- Carries a wafer's rim near the free end of a steel prong, and centres the wafer as it is lifted.
- Wafer: 300 mm across, 0.775 thick, 128 g, on four pads. It may arrive 2.24 mm off centre; only the outer 7 mm of its underside may be touched.
- Prong: 4 mm wide and 5 high, parallel to the direction of entry. Its centreline runs 98 mm beside the wafer's centre, and it ends 120.5 mm beyond that centre. The wafer's underside must lie 0.3 mm above the prong's full height.
- One pad must fit prongs on the left and on the right.
- On entry, the next wafer passes 2.7 mm above the seating height; keep 1 mm free.
- Static must drain into the prong, slowly. No metal on the wafer.
- 520 a year.

Dissipative PEEK drains the charge slowly, is softer than the wafer and withstands isopropanol. At 520 a year, milling from plate is workable and needs no mould.

The pad is 11.5 mm long and as wide as the prong. Its flat seat begins 109 mm beyond the wafer's centre, measured along the prong, so it reaches 4.7 mm under a centred rim.

Beyond the rim a 45 degree ramp starts after 0.8 mm of play and rises 1.5 mm. A wafer 2.24 mm off centre lands 1.44 mm up it, still below the top, and slides in. The ramp's top leaves 1.2 mm to the next wafer.

The rim crosses the prong 40 degrees off square, in opposite directions left and right. So there are two ramps that meet in a ridge, and one shape serves both sides.

Below, a key 5 mm long goes 3 mm into a notch in the prong. It locates the pad, and conductive epoxy holds it.

CAD program (CadQuery, mm):

```python
"""Tip pad. Its origin lies abreast of the wafer's centre, on the prong's centreline and at half the prong's height; the prong's tip points to -X."""

import math
import cadquery as cq

NEAR, FAR = -1, 1  # the operator stands on the near side
SIDES = (NEAR, FAR)
TIP = -1
STATION_X = 188
WAFER_D = 300
STROKE = 340
COMB_X = STATION_X + STROKE  # the wafers' axis
CHEEK_Y = 100
PRONG_X = (407.5, 691.5)
PRONG_H = 5
PRONG_W = 4
PRONG_Y = CHEEK_Y - PRONG_W / 2
PAD_X, PAD_KEY_X = (109, COMB_X - PRONG_X[0]), (113, 118)  # along the prong from the wafers' axis
PAD_SEAT, PAD_LIP_H, PAD_DEPTH = 0.3, 1.5, 3.5
PAD_PLAY = 0.8  # from the rim of a centred wafer to the ramp's foot
PAD_SKEW = math.degrees(math.asin((PRONG_Y - PRONG_W / 4) / (WAFER_D / 2 + PAD_PLAY)))  # by which the rim is off square where it crosses the prong
PAD_RIDGE_X = (WAFER_D / 2 + PAD_PLAY) / math.cos(math.radians(PAD_SKEW)) - PRONG_Y * math.tan(math.radians(PAD_SKEW))
PAD_BED = 0.5
PAD_R = 1


def pad_blank():
    """A pad's body lies in a shallow bed on the prong, its key goes deeper. At the tip the bed runs out."""
    top, bed = PRONG_H / 2, PRONG_H / 2 - PAD_BED
    body, key = ([TIP * x for x in xs] for xs in (PAD_X, PAD_KEY_X))
    lip, foot = top + PAD_SEAT + PAD_LIP_H, top - PAD_DEPTH
    return (
        cq.Workplane("XZ")
        .polyline([
            (body[0], lip), (body[0], bed),
            (key[0], bed), (key[0], foot), (key[1], foot), (key[1], bed),
            (body[1], bed), (body[1], lip),
        ])
        .close()
        .extrude(PRONG_W / 2, both=True)
        .edges("|Y").edges("not(>Z or <X)")
        .fillet(PAD_R)
    )


seat, reach = PRONG_H / 2 + PAD_SEAT, PAD_X[1] - PAD_X[0]
result = pad_blank()
for side in SIDES:
    skew = math.radians(side * PAD_SKEW)
    outward = cq.Vector(TIP * math.cos(skew), TIP * math.sin(skew), 0)
    ramp = (
        cq.Workplane(cq.Plane(
            origin=(TIP * PAD_RIDGE_X, 0, seat),
            xDir=outward,
            normal=outward.cross(cq.Vector(0, 0, 1)),
        ))
        .polyline([(-reach, 0), (0, 0), (reach, reach), (-reach, reach)])
        .close()
        .extrude(reach, both=True)
    )
    result = result.cut(ramp)
```
